Design the turning floor seal of a suction pool cleaner, which holds the head down while 4.3 to 8 m³/h of water is drawn in beneath it, rides over drain covers 20 mm high, and must let go when the hose is pulled with 100 N. It runs round a soft neck 98 mm across, between a shoulder 115 mm across whose top is 12.7 mm above the floor and stops 16.6 mm above the floor, and the owner has to get it over that shoulder by hand. The whole may be 460 mm across at most; 50,000 a year are needed, for chlorinated water and sun.

It has to follow the floor and stretch over its shoulder, so I mould it in TPU of 80 Shore A. The hole is 98.9 mm, which gives 0.9 mm of play on the neck and a stretch of 16% over the 115 mm shoulder. Sheet and bead are 3.4 mm thick there, in a gap of 3.9 mm.

From the hub the 3 mm sheet curves down to the floor at a radius of 134 mm and lies flat out to 180 mm. Notches cut the edge into 36 tongues, so that it lifts only where it meets something. Each tongue carries a fin 30 mm high whose leading edge slopes outward at about 45° and climbs the drain cover. Over the fins it measures 410 mm.

Six holes of 24 mm and 54 of 4 mm, about 3390 mm² together, limit the suction under the sheet. On a smooth floor the outer 18, at a radius of 130 mm, are all but shut, and about 3170 mm² stays open. With a discharge coefficient of 0.6, 8 m³/h then leaves about 0.7 kPa under the sheet, or 39 N within the radius of 134 mm, and 4.3 m³/h still 11 N, so the disc holds the head down and lets go at 100 N. With large holes of only 9 mm, about 830 mm² would stay open, and the same flows would leave 550 N and 160 N. The large holes lie at a radius of 86 mm, where their edges clear the ramp under the hub by 4 mm. The two-plate mould forms the fins' sides and the holes from above, and the fins thin from 3.6 to 2.6 mm for release.

The model, in CadQuery:

```python
"""Disc."""

import math
import cadquery as cq

NECK_D = 98
SOLE_D = 115
SOLE_HEIGHT = 12.7
DISC_SHEET = 3
DISC_HOLE_D = NECK_D + 0.9
DISC_HUB_BOTTOM = SOLE_HEIGHT
DISC_HUB_R, DISC_FLAT_R = 72, 134
DISC_RAMP_R, DISC_RAMP_DEPTH = 70, 2.4
DISC_BEAD_R, DISC_BEAD = 63, 0.4
NOTCH_R, NOTCH_WIDTH, TONGUE_R, TONGUE_TIP = 152, 3, 180, 10
FINS, FIN_ROOT_R, FIN_TIP_R, FIN_HEIGHT, FIN_NOSE, FIN_THICK = 36, 146, 205, 30, 4, 3.6
HOLE_GROUPS = 6
LARGE_HOLE_D, LARGE_HOLE_R = 24, 86  # they keep the suction under a sealed sheet below 50 N
SMALL_HOLE_D, SMALL_HOLE_RADII, SMALL_HOLE_SPREAD = 4, (88, 109, 130), 16


def slope(degrees):
    return math.tan(math.radians(degrees))


def disc_underside(lift=0.0):
    """The sheet's lower line from the hub to the flat margin, as (radius, height) points of a curve."""
    return [(DISC_HUB_R, DISC_HUB_BOTTOM + lift), (DISC_FLAT_R, lift)]


def fin_nose():
    """The middle of a fin's round tip, and the points where its leading and trailing edges touch that tip."""
    centre = (FIN_TIP_R - FIN_NOSE, FIN_HEIGHT - FIN_NOSE)
    touches = []
    for root, side in (((TONGUE_R, 0), -1), ((FIN_ROOT_R, DISC_SHEET / 2), 1)):
        dx, dy = centre[0] - root[0], centre[1] - root[1]
        reach = math.hypot(dx, dy)
        turn = math.asin(FIN_NOSE / reach)
        angle = math.atan2(dy, dx) + side * turn
        length = reach * math.cos(turn)
        touches.append((root[0] + length * math.cos(angle), root[1] + length * math.sin(angle)))
    return centre, *touches


hole_r, top = DISC_HOLE_D / 2, DISC_HUB_BOTTOM + DISC_SHEET
ramp_r = SOLE_D / 2 + 0.6
centre, leading, trailing = fin_nose()
heel = (TONGUE_R + DISC_SHEET * (leading[0] - TONGUE_R) / leading[1], DISC_SHEET)
nose_tip = (centre[0] + FIN_NOSE * math.cos(math.radians(45)), centre[1] + FIN_NOSE * math.sin(math.radians(45)))

fin_section_height = FIN_HEIGHT + 1
fin_top = FIN_THICK / 2 - fin_section_height * slope(1)
fin_section = (
    cq.Workplane("YZ")
    .polyline([(-FIN_THICK / 2, 0), (FIN_THICK / 2, 0), (fin_top, fin_section_height), (-fin_top, fin_section_height)])
    .close()
    .extrude(FIN_TIP_R + 1)
)
fin = (
    cq.Workplane("XZ")
    .polyline([trailing, (FIN_ROOT_R, DISC_SHEET / 2), (TONGUE_R - 5, DISC_SHEET / 2), (TONGUE_R - 5, DISC_SHEET), heel, leading])
    .threePointArc(nose_tip, trailing)
    .close()
    .extrude(FIN_THICK, both=True)
    .intersect(fin_section)
)

# Sheet, with a bead round the hole and a ramp below it
disc = (
    cq.Workplane("XZ")
    .polyline([
        (DISC_HUB_R, top), (DISC_BEAD_R + 1, top), (DISC_BEAD_R, top + DISC_BEAD), (hole_r, top + DISC_BEAD), (hole_r, DISC_HUB_BOTTOM),
        (ramp_r, DISC_HUB_BOTTOM), (ramp_r + 0.5, DISC_HUB_BOTTOM - DISC_RAMP_DEPTH), (DISC_RAMP_R, DISC_HUB_BOTTOM), (DISC_HUB_R, DISC_HUB_BOTTOM),
    ])
    .spline(disc_underside(), tangents=[(1, 0), (1, 0)])
    .lineTo(TONGUE_R, 0)
    .lineTo(*heel)
    .lineTo(DISC_FLAT_R, DISC_SHEET)
    .spline(disc_underside(DISC_SHEET)[::-1], tangents=[(-1, 0), (-1, 0)])
    .close()
    .revolve(360, (0, 0, 0), (0, 1, 0))
)

# Notches between the tongues, and relief holes
notch_end = TONGUE_R + 5
notch_mouth = 2 * notch_end * slope(180 / FINS) - TONGUE_TIP + 2
notch = (
    cq.Workplane("XY")
    .polyline([(NOTCH_R, NOTCH_WIDTH / 2), (NOTCH_R, -NOTCH_WIDTH / 2), (notch_end, -notch_mouth / 2), (notch_end, notch_mouth / 2)])
    .close()
    .extrude(FIN_HEIGHT)
    .edges("|Z and <X")
    .fillet(1.5)
)
disc = disc.cut(
    cq.Workplane("XY")
    .polarArray(0, 180 / FINS, 360, FINS)
    .eachpoint(lambda loc: notch.val().moved(loc), True)
)
disc = disc.cut(
    cq.Workplane("XY")
    .polarArray(LARGE_HOLE_R, 180 / HOLE_GROUPS, 360, HOLE_GROUPS)
    .circle(LARGE_HOLE_D / 2)
    .extrude(FIN_HEIGHT)
)
for radius in SMALL_HOLE_RADII:
    for angle in (-SMALL_HOLE_SPREAD, 0, SMALL_HOLE_SPREAD):
        disc = disc.cut(
            cq.Workplane("XY")
            .polarArray(radius, angle, 360, HOLE_GROUPS)
            .circle(SMALL_HOLE_D / 2)
            .extrude(FIN_HEIGHT)
        )

# A fin on each tongue
disc = disc.union(
    cq.Workplane("XY")
    .polarArray(0, 0, 360, FINS)
    .eachpoint(lambda loc: fin.val().moved(loc), True)
)

result = disc
```
